Each time the bin of a robot vacuum is pushed home, its water tank must connect itself to the pump's hose. Distances are ahead of the bin's front face. The tank's nipple sticks out 6.5 mm and is 5 mm thick at its root, 4.8 mm at its tip. A fixed bulkhead, about 1.4 mm thick, stands from 2.8 to 4.2 mm and has a slot 7 mm wide, open at the top, in line with the nipple. The hose is 3.4 mm outside and arrives from the far side. The coupling may be out of line by half a millimetre. The pump draws with a little over 5 kPa, so no air may leak in. It must go in without tools or glue, and the bin must still slide in easily. We need 100,000 a year.

A soft silicone sleeve can be mount, seal and hose joint at once. A groove 1.5 mm wide and 7.06 mm across drops into the bulkhead's slot from above and grips its sides lightly.

Only a short lip seals on the nipple. It is 3.7 mm wide against about 4.9 mm there, so it stretches by 1.2 mm, while the bore behind it is 5.0 to 5.1 mm and stays just clear when the two are in line. A full-length tight bore would drag on the bin. The mouth opens to 6 mm in front of the lip and guides a nipple that is half a millimetre off line. A 4.4 mm lip can leak there: it is squeezed by only 0.27 mm on each side, and the slot keeps the sleeve from following freely, so a gap of up to 0.23 mm can open on one side. At 3.7 mm, 0.1 mm of squeeze is left even on that side. That stretches the lip by a third, which soft silicone bears easily.

At the other end the hose is pushed 4 mm into a 3 mm bore, which stretches round it by 0.4 mm. The sleeve ends 0.5 mm short of the bin's face, so it never holds the bin open.

It is pressed in a simple rubber mould, and the groove strips off the steel because the rubber gives.

The part in FreeCAD (millimetres):

```python
"""Tank socket. Its groove sits in the bulkhead; the 3.4 hose is pushed into one end, and the tank's nipple through a narrow lip in the other.
The axis stands upright here: heights run toward the bin, whose front face is at 66. BULKHEAD gives the wall's faces at its foot; draft thins it to 1.4 at the slot."""

import FreeCAD as App
import Part
from FreeCAD import Vector

BULKHEAD = (61.3, 63.7)
BIN_Y = 66


def turned(*profile):
    """A profile of (radius, height) turned about an upright axis."""
    points = [Vector(r, 0, h) for r, h in profile]
    face = Part.Face(Part.makePolygon(points + points[:1]))
    return face.revolve(Vector(0, 0, 0), Vector(0, 0, 1), 360)


a, b = BULKHEAD[0] + 0.45, BULKHEAD[1] - 0.45
socket = turned((1.5, 54), (2.8, 54), (2.9, 57.5), (4.6, 58.5), (4.6, a), (3.53, a), (3.53, b), (4.6, b), (4.6, BIN_Y - 0.5), (3, BIN_Y - 0.5), (1.85, BIN_Y - 1.6), (1.85, BIN_Y - 2.2), (2.55, BIN_Y - 2.7), (2.5, 59.3), (1.5, 58))

result = socket
Part.show(result)
```
